Each side shelf of the griddle hangs on brackets that are screwed to the firebox's corners, where the wall is only two 1 mm sheets. Something must take the screws' pull inside the wall. There are four corners, so 80,000 a year, and one piece should fit all of them.

Datum is the lower screw. The upper one is 39 mm above it. Both are M6 and lie 10 mm from the inner sheet's upright edge. The inner sheet runs from 18 below the datum to 68 above. At the front corners its air slots begin 33 mm in from that edge, and must stay open.

The screws end in our stock M6 hexagon weld nuts, 11 across flats, with a 7.9 mm centring collar. The upper screw is pulled outward with up to 440 N. The place is hot, and the firebox is painted after welding.

On its own an 11 mm nut would load a small patch of thin sheet. A flat plate spreads the 440 N: 2 mm mild steel, 32 × 81 mm, welded inside the wall.

It reaches from 13 mm below the lower screw to 68 mm above it, so the upper screw, which takes the pull, has 29 mm of plate above it. The holes are 8 mm, which lets the nuts' collars in with 0.1 mm to spare, so that the nuts lie flat for projection welding.

The holes lie 10 mm from one long edge. With no folds the plate can be turned over for the opposite hand, and the nuts go on whichever face looks inward. Plate and holes are cut in one press stroke and the corners are rounded to 3 mm. Heat-resisting silicone paint follows the welding, with the threads masked.

CAD program (CadQuery, mm):

```python
"""Nut plate. Backs a firebox corner against the pull of the shelf bracket's upper screw.

Drawn where it stands in the right rear corner: x and y run from the middle of the cart, z up from the floor.
The lower screw, the brief's datum, is at y = 246, z = 808.
"""

import cadquery as cq

T = 1
NUT_HEAD = {4: 1, 5: 1, 6: 1.5}
PILOT_HOLE = {6: 8, 10: 12.5}  # DIN 929 weld nuts centre in these by their collars
CART_X, CART_Y = 455, 256  # half sizes over the legs
BODY_X = CART_X + NUT_HEAD[6] + T
BODY_TOP = 882
SIDE_X = BODY_X - T
BRACKET_Z = (795, 860)
BRACKET_SCREW = (246, (808, 847))
NUT_PLATE_T = 2
NUT_PLATE_W = 32

bottom, top = BRACKET_Z[0], BODY_TOP - 6

plate = (
    cq.Workplane("YZ", origin=(SIDE_X - T - NUT_PLATE_T, 0, 0))
    .moveTo(CART_Y - NUT_PLATE_W / 2, (bottom + top) / 2)
    .rect(NUT_PLATE_W, top - bottom)
    .extrude(NUT_PLATE_T)
    .edges("|X")
    .fillet(3)
    .faces(">X")
    .workplane(origin=(0, 0, 0))
    .pushPoints([(BRACKET_SCREW[0], z) for z in BRACKET_SCREW[1]])
    .hole(PILOT_HOLE[6])
)

result = plate
```
